The actuator of a vacuum gate valve moves in a straight line. Through a bronze link it swings this crank, which turns the shaft of the valve's main lever.

- Shaft: a 22.03 mm square, 19.5 mm long, its corners turned to 29.5 mm. It ends at a 36 mm collar. The joint must have no backlash.
- Link's pin: 10 mm, parallel to the shaft and 45 mm from its axis, in a direction 33° from the square's axis. Its head and ring bear on faces 20 mm apart.
- Link: 10 mm thick, 20 mm wide, with round ends; 0.4 mm of side play.
- Force from the link: 4.85 kN, at about 52° to the crank, as the gate locks.
- Swing: 72°, which takes the link from 52° to 124° off the crank's outward direction.
- 80,000 cycles in high vacuum; bake at 150 °C.
- 120 a year.

With 4.85 kN on its pin, the crank holds the link in a fork, so the force doesn't twist it. The gap is 10.4 mm, and leaves two cheeks of 4.8 mm in the 20 mm thickness. The pin presses on them with 4,850 / (2 x 4.8 x 10) = 51 MPa.

The slot's floor is 25 mm from the pin. With the link folded back to 124°, its flank still clears the floor's corner by 1.5 mm.

The tip has a radius of 10 mm, which leaves 5 mm round the pin's bore. The hub has a radius of 20 mm, which leaves 5 mm outside the square's corners.

The square is broached at 33° to the crank. The shaft's own squares can then stay in line. Its bore is 22.00 mm, so it is pressed on with 0.03 mm of interference, which removes the backlash.

I mill it from 17-4PH and age it to H900. The thin hub corners carry both the press fit and the torque, and this steel yields far later than 304L.

The part in CadQuery (millimetres):

```python
"""Arm. The crank on the main lever's shaft, forked for the actuator's link."""

from math import acos, atan2, degrees, hypot, sqrt
import cadquery as cq

OVER_CENTRE = 1.3
SIDE_PLAY = 0.4
TAIL_X = -183
PIN_D = 10
TRAVEL = 339
PIVOT_X, PIVOT_Y = -640, 150
LEVER_L = 290
LEVER_T = 10
LINKAGE_L = 193
FORK_W = 20
ARM_L, ARM_HUB_R, ARM_TIP_R = 45, 20, 10
SQUARE = 22
SQUARE_R = 1.5


def lever_angle(tail_x):
    """The main lever's direction when the pin on the gate's carriage, which it moves through a rod, stands at tail_x."""
    reach = hypot(tail_x - PIVOT_X, PIVOT_Y)
    knee = acos((LEVER_L**2 + reach**2 - LINKAGE_L**2) / (2 * LEVER_L * reach))
    return degrees(atan2(-PIVOT_Y, tail_x - PIVOT_X) - knee)


SHUT_ANGLE = lever_angle(TAIL_X + OVER_CENTRE)
SWING = SHUT_ANGLE - lever_angle(TAIL_X + OVER_CENTRE - TRAVEL)
ARM_OFFSET = round(SHUT_ANGLE + 90 - SWING / 2)


def lever_outline(length, hub_r, tip_r):
    """Two round ends joined by their tangents."""
    c = (hub_r - tip_r) / length
    s = sqrt(1 - c * c)
    return (
        cq.Workplane("XY")
        .moveTo(hub_r * c, hub_r * s)
        .threePointArc((-hub_r, 0), (hub_r * c, -hub_r * s))
        .lineTo(length + tip_r * c, -tip_r * s)
        .threePointArc((length + tip_r, 0), (length + tip_r * c, tip_r * s))
        .close()
    )


square = (
    cq.Workplane("XY")
    .box(SQUARE, SQUARE, FORK_W)
    .edges("|Z")
    .fillet(SQUARE_R)
    .rotate((0, 0, 0), (0, 0, 1), ARM_OFFSET)
)
slot = (
    cq.Workplane("XY")
    .box(ARM_L, 2 * ARM_HUB_R, LEVER_T + SIDE_PLAY, centered=(False, True, True))
    .translate((ARM_HUB_R, 0, 0))
)
pin_hole = cq.Workplane("XY").center(ARM_L, 0).circle(PIN_D / 2).extrude(FORK_W / 2, both=True)

arm = (
    lever_outline(ARM_L, ARM_HUB_R, ARM_TIP_R)
    .extrude(FORK_W / 2, both=True)
    .cut(square)
    .cut(pin_hole)
    .cut(slot)
)

result = arm
```
